- One of two toothed plates that drive a robot's track; this one also passes the torque to both.
- Datum: the shaft's axis.
- Track: 13.3 mm pitch, 12 links to a turn, so the pins lie on a 51.4 mm circle. Midway between pins, the pin line is 24.8 mm from the axis and the link's inside face 22.6.
- Each link has a window midway between its pins, 5.1 mm long and 4.6 wide at the pin line, opening inward at 15° a side.
- The hub is a hexagon, 16 mm across flats.
- Three pillars with M3 threads stand on a 28 mm circle, each in line with a pin.
- Load: 1.5 N m, or 58 N of track pull, either way. Assume that one tooth may take it all.
- Grit and wet. 1,200 a year.

A flat plate can do all of this, so it is laser-cut from 2 mm stainless 304, which leaves 1.3 mm each side in the 4.6 mm windows for a track that wanders.

The root circle is 45 mm in diameter, just under the links' inside faces. Twelve stub teeth rise to a radius of 26.2, so they pass the pin line by 1.4 mm. They taper from 4.8 to 3.4 mm, which lets them enter and leave the windows as the links fold round. If one tooth takes the full 58 N at its tip, its root sees 58 × 3.7 / 7.7 = 28 MPa.

The hexagonal hole is 16.25 mm across flats, so it slides over the hub. Its flats face the three 3.2 mm pillar holes, which leaves 4.3 mm of metal between them. Those holes lie between teeth, under the pins. Tips and roots are rounded, and tumbling takes the laser's sharp edges off the teeth.

The part in FreeCAD (millimetres):

```python
"""Inner sprocket plate."""

import math
import FreeCAD as App
import Part
from FreeCAD import Vector

CLOSE = {3: 3.2, 4: 4.2, 5: 5.2, 6: 6.2}  # holes that centre their screw
TEETH = 12
ROOT_R, TIP_R, TOOTH_ROOT, TOOTH_TIP = 22.5, 26.2, 4.8, 3.4  # stub teeth: they pass the links' pin line by 1.4, on flanks of 11 degrees that don't lift them
TIP_ROUND, ROOT_ROUND = 0.8, 0.6
PLATE_T, SPACER_CIRCLE = 2, 28
DRIVE_HEX = 16
HEX_PLAY = 0.25


def polar(radius, angle, z=-PLATE_T / 2):
    return Vector(radius * math.cos(angle), radius * math.sin(angle), z)


def sprocket_sketch():
    flank = (TOOTH_ROOT - TOOTH_TIP) / 2 / (TIP_R - ROOT_R)
    foot, tip = (ROOT_R - 1, TOOTH_ROOT / 2 + flank), (math.sqrt(TIP_R**2 - TOOTH_TIP**2 / 4), TOOTH_TIP / 2)
    # half angles of a tooth at its tip and where its flanks meet the root circle
    lean = math.atan2(foot[1] - tip[1], tip[0] - foot[0])
    root_a = math.asin((foot[0] * math.sin(lean) + foot[1] * math.cos(lean)) / ROOT_R) - lean
    tip_a = math.atan2(tip[1], tip[0])
    pitch = 2 * math.pi / TEETH
    edges = []
    for i in range(TEETH):
        a = (i + 0.5) * pitch
        points = [polar(ROOT_R, a - root_a), polar(TIP_R, a - tip_a), polar(TIP_R, a + tip_a), polar(ROOT_R, a + root_a)]
        edges += [Part.LineSegment(p, q).toShape() for p, q in zip(points, points[1:])]
        edges.append(Part.Arc(points[-1], polar(ROOT_R, a + pitch / 2), polar(ROOT_R, a + pitch - root_a)).toShape())
    return Part.Face(Part.Wire(edges))


def upright_edges(shape, r_min, r_max):
    return [e for e in shape.Edges
            if e.BoundBox.ZLength > PLATE_T / 2 and r_min < math.hypot(e.CenterOfMass.x, e.CenterOfMass.y) < r_max]


plate = sprocket_sketch().extrude(Vector(0, 0, PLATE_T))
plate = plate.makeFillet(TIP_ROUND, upright_edges(plate, TIP_R - 0.1, TIP_R + 0.1))
plate = plate.makeFillet(ROOT_ROUND, upright_edges(plate, ROOT_R - 0.1, ROOT_R + 0.1))

holes = [Part.makeCylinder(CLOSE[3] / 2, 2 * PLATE_T, polar(SPACER_CIRCLE / 2, math.radians(a), -PLATE_T))
         for a in (0, 120, 240)]

hex_r = (DRIVE_HEX + HEX_PLAY) / 2 / math.cos(math.pi / 6)
corners = [polar(hex_r, math.radians(30 + 60 * i), -PLATE_T) for i in range(6)]
drive = Part.Face(Part.makePolygon(corners + corners[:1])).extrude(Vector(0, 0, 2 * PLATE_T))

result = plate.cut(holes + [drive])
Part.show(result)
```
